- Purpose: a straight, level seat for a linear guide on a welded bed.
- Two rails 3,540 mm long butt end to end on it. They are 28 mm wide at the foot. Each has 44 M8 screws at a pitch of 80 mm, the first 50 mm from its end; the screws reach 16 mm below the rail.
- The rail needs a side stop along its outer edge.
- Guide blocks 60 mm wide run along the rail, their undersides 6 mm above the seat.
- Underneath is a 160 mm square hollow beam, flat over its middle 128 mm. The rail's centre lies 25 mm outboard of the beam's.
- Load: about 2.3 kN, moving at up to 80 m/min.
- Quantity: 400 a year.

The beam's 8 m of welded tube is neither flat nor thick enough to hold rail screws, so a pad adds metal that can be machined. It is S235 flat bar, 7,100 mm long and 50 mm wide: both rails, and 10 mm over at each end. It lies wholly on the flat of the beam.

- Under the rail it is 20 mm thick, so each M8 screw has its full 16 mm of thread, two diameters.
- A shoulder 11 mm wide stops the rail's outer edge. It is 4 mm high, which leaves 2 mm under the passing blocks.
- The 88 threads go right through.

Seat, shoulder and threads are cut after the bed is welded and stress-relieved. Cut earlier, they would follow the weld's distortion.

The part in CadQuery (millimetres):

```python
"""Rail pad."""

import cadquery as cq


def row(count, pitch, middle=0):
    return [middle + pitch * (k - (count - 1) / 2) for k in range(count)]


RAIL_W = 28
RAIL_PITCH = 80
PAD_T = 20
Y_RAIL = 3540
SCREW_D = 8

# The bar's section: the rail's seat at z = 0, and its shoulder on the outer side, toward +y
pad = (
    cq.Workplane("YZ")
    .polyline([(-25, -PAD_T), (25, -PAD_T), (25, 4), (RAIL_W / 2, 4), (RAIL_W / 2, 0), (-25, 0)])
    .close()
    .extrude(Y_RAIL + 10, both=True)
)

# Tapped holes for the screws of two rails, end to end
screws = [
    (x, 0)
    for middle in (-Y_RAIL / 2, Y_RAIL / 2)
    for x in row(round(Y_RAIL / RAIL_PITCH), RAIL_PITCH, middle)
]
pad = pad.copyWorkplane(cq.Workplane("XY")).pushPoints(screws).hole(SCREW_D)

result = pad
```
